- Weather cover over the antennas on top of a robot's aluminium camera housing. It must let satellite and mobile radio through.
- Datum: the housing's flat rim, on its centre. The outline has eight corners, at (±71, ±170) and (±30, ±214).
- Eight M4 standoffs at (±50, ±55) and (±50, ±160) end 10 mm above the rim. Their screws have bonded sealing washers, 9 mm across.
- A sponge gasket, 7 mm wide and 3 mm thick, lies along the rim's edge and should be squeezed to 2 mm.
- A satellite antenna, 48 mm across, stands in the centre, 9.5 mm high.
- Two flat mobile antennas, 22 × 90 mm, are stuck to the part's inside at (0, ±140).
- Full sun, rain, frost and low branches.
- 60 a year, with little money for tools.

Metal would blind the antennas, so the cover is plastic. ASA stands up to sunlight without paint. Vacuum forming over one milled tool suits 60 a year.

The sheet is 2.4 mm thick. The inside of the top lies 10 mm above the rim, on the standoffs, which leaves 0.5 mm over the satellite antenna. Screwing the cover down to these stops sets the gasket at 2 mm, whatever the torque.

All eight sides slope at 45°. They release easily from the tool and shed water. Their cut foot is about 3 mm wide and presses on the 7 mm gasket. The top edge is rounded to 4 mm outside.

After forming, the foot is trimmed 0.35 mm inside the housing's outline, so that no sharp rim sticks out, and the eight holes are drilled.

The holes leave room for sun and frost. Per metre and degree, ASA moves about 0.07 mm more than the aluminium housing. At 40 °C above or below the temperature of assembly, the four outer holes, 168 mm from the centre, shift by 0.47 mm, and a 4.5 mm hole would leave an M4 screw only 0.25 mm. They are drilled to 5.5 mm, which leaves 0.75 mm, and which the sealing washers still cover. The inner four, 74 mm out, shift by 0.21 mm, which at 4.5 mm would leave only 0.04 mm for errors in drilling. They are drilled to 5 mm, which leaves 0.29 mm. The cover must be set evenly on the rim before its screws are tightened.

The model, in build123d:

```python
"""Bar cover. z = 0 is its foot, 2 mm above the housing's rim."""

import math
from functools import cache
from build123d import *

SHEET = 2
BAR_HALF_X, BAR_HALF_Y, BAR_FLAT, BAR_END = 71, 214, 170, 30
BAR_GAP = 2
BAR_COVER_T = 2.4
BAR_STANDOFF = 12
BAR_SCREWS = [(x, y) for x in (-50, 50) for y in (-160, -55, 55, 160)]


def mirrored(half):
    """An outline that is symmetric about x = 0, from its right half."""
    return [*half, *[(-x, y) for x, y in reversed(half)]]


def edges_of(corners):
    return list(zip(corners, corners[1:] + corners[:1]))


def inset(corners, distance):
    """An anticlockwise outline, moved inward by one distance, or by one for each edge."""
    steps = distance if isinstance(distance, list) else [distance] * len(corners)
    inward = [((Vector(b) - Vector(a)).normalized().rotate(Axis.Z, 90), step) for (a, b), step in zip(edges_of(corners), steps)]
    return [tuple(Vector(p) + (m * (a - b * m.dot(n)) + n * (b - a * m.dot(n))) / (1 - m.dot(n) ** 2))[:2] for p, (m, a), (n, b) in zip(corners, inward[-1:] + inward, inward)]


def bar_outline(less=0):
    half = [(BAR_END, -BAR_HALF_Y), (BAR_HALF_X, -BAR_FLAT), (BAR_HALF_X, BAR_FLAT), (BAR_END, BAR_HALF_Y)]
    return inset(mirrored(half), less)


BAR_COVER_H = BAR_STANDOFF - SHEET + BAR_COVER_T - BAR_GAP
BAR_HOLES = {55: 5, 160: 5.5}  # for M4, by the screws' y: the further out, the more ASA moves against the aluminium housing


def bar_cover_form(less, skirt=0):
    """The cover's outside, or with less = its thickness, the room under it; skirt carries the slope on downward."""
    slant = less * math.sqrt(2)
    with BuildPart() as form:
        with BuildSketch(Plane.XY.offset(-skirt)):
            Polygon(*bar_outline(slant - skirt), align=None)
        with BuildSketch(Plane.XY.offset(BAR_COVER_H - less)):
            Polygon(*bar_outline(slant + BAR_COVER_H - less), align=None)
        loft(ruled=True)
        fillet(form.edges().group_by(Axis.Z)[-1], 4 - less)
    return form.part


@cache
def make_bar_cover():
    with BuildPart() as cover:
        add(bar_cover_form(0))
        add(bar_cover_form(BAR_COVER_T), mode=Mode.SUBTRACT)
        with BuildSketch():
            Polygon(*bar_outline(0.35), align=None)
        extrude(amount=BAR_COVER_H, mode=Mode.INTERSECT)
        for x, y in BAR_SCREWS:
            with Locations((x, y)):
                Hole(BAR_HOLES[abs(y)] / 2)
    return cover.part


result = make_bar_cover()
```
